- Fixes a motor's speed controller on top of a drone's arm, a 50 mm carbon tube.
- Datum: a 4.1 mm hole in the tube's underside, on its centreline.
- The controller weighs 330 g and sits astride the tube, from 55 mm inboard to 41 mm outboard of the datum. Its flanks continue the tube's sides upward, opening by 1° each.
- Each flank has two M3 threads, 27 mm inboard and outboard of the datum and 21 mm above the tube's axis.
- The controller's wider top begins 28.5 mm above that axis.
- A hose leaves the tube's underside through an opening that starts 39 mm outboard.
- Loads: 3 g landings, about 10 N, and steady rotor vibration. The controller must neither slide nor turn.
- It comes off with a screwdriver. Spray and washing.
- 6,000 a year.

Screwing the controller to the tube itself would need more holes in the carbon, so a cradle passes under the tube and holds the controller by its flanks. Glass-filled nylon is stiff enough at a 2.5 mm wall, doesn't corrode, and moulds well at 6,000 a year.

The section is a U: half round to fit the tube, then straight sides that open 1° upward. That follows the controller's flanks and also lets the core draw. The sides stop 28 mm above the axis, just under the controller's wider top.

Four 3.4 mm holes take the M3 screws. A 4.2 mm hole underneath takes one blind rivet into the tube, which stops the strap sliding or turning. The cradle is 74 mm long at the top. Underneath, its outboard end is cut back, which leaves about 20 mm clear before the hose opening.

CAD program (CadQuery, mm):

```python
"""Controller strap. X runs outboard along the tube's axis and Z up; the datum hole lies at X = -145, 25 mm below the axis."""

from math import radians, tan
import cadquery as cq

TUBE_D = 50
CLEAR = {3: 3.4, 4: 4.5, 5: 5.5, 6: 6.6}  # clearance holes
ESC_SCREWS = (-172, -118)
ESC_SCREW_Z = 21
STRAP_X, STRAP_TOP, STRAP_WALL, STRAP_RIVET_X = (-182, -108), 28, 2.5, -145


def slope(angle):
    return tan(radians(angle))


def strap_room(grow=0):
    """The inside of the controller's strap: round the tube, opening upward."""
    r = TUBE_D / 2 + grow
    return (
        cq.Workplane("YZ", origin=(STRAP_X[0] - 20, 0, 0))
        .moveTo(-r, 0)
        .lineTo(-r - 60 * slope(1), 60)
        .lineTo(r + 60 * slope(1), 60)
        .lineTo(r, 0)
        .threePointArc((0, -r), (-r, 0))
        .close()
        .extrude(STRAP_X[1] - STRAP_X[0] + 40)
    )


def strap_moulding():
    x0, x1 = STRAP_X
    side = (
        cq.Workplane("XZ")
        .polyline([(x0, STRAP_TOP), (x0 + 2, -40), (x1 - 20, -40), (x1 - 17, 4), (x1, 12), (x1, STRAP_TOP)])
        .close()
        .extrude(40, both=True)
        .edges(cq.selectors.NearestToPointSelector((x1 - 17, 0, 4)))
        .fillet(4)
        .edges(cq.selectors.NearestToPointSelector((x1, 0, 12)))
        .fillet(3)
    )
    rivet = cq.Workplane("XY", origin=(STRAP_RIVET_X, 0, 0)).circle(4.2 / 2).extrude(-TUBE_D)
    return strap_room(STRAP_WALL).intersect(side).cut(strap_room()).cut(rivet)


screws = (
    cq.Workplane("XZ")
    .pushPoints([(x, ESC_SCREW_Z) for x in ESC_SCREWS])
    .circle(CLEAR[3] / 2)
    .extrude(40, both=True)
)

result = strap_moulding().cut(screws)
```
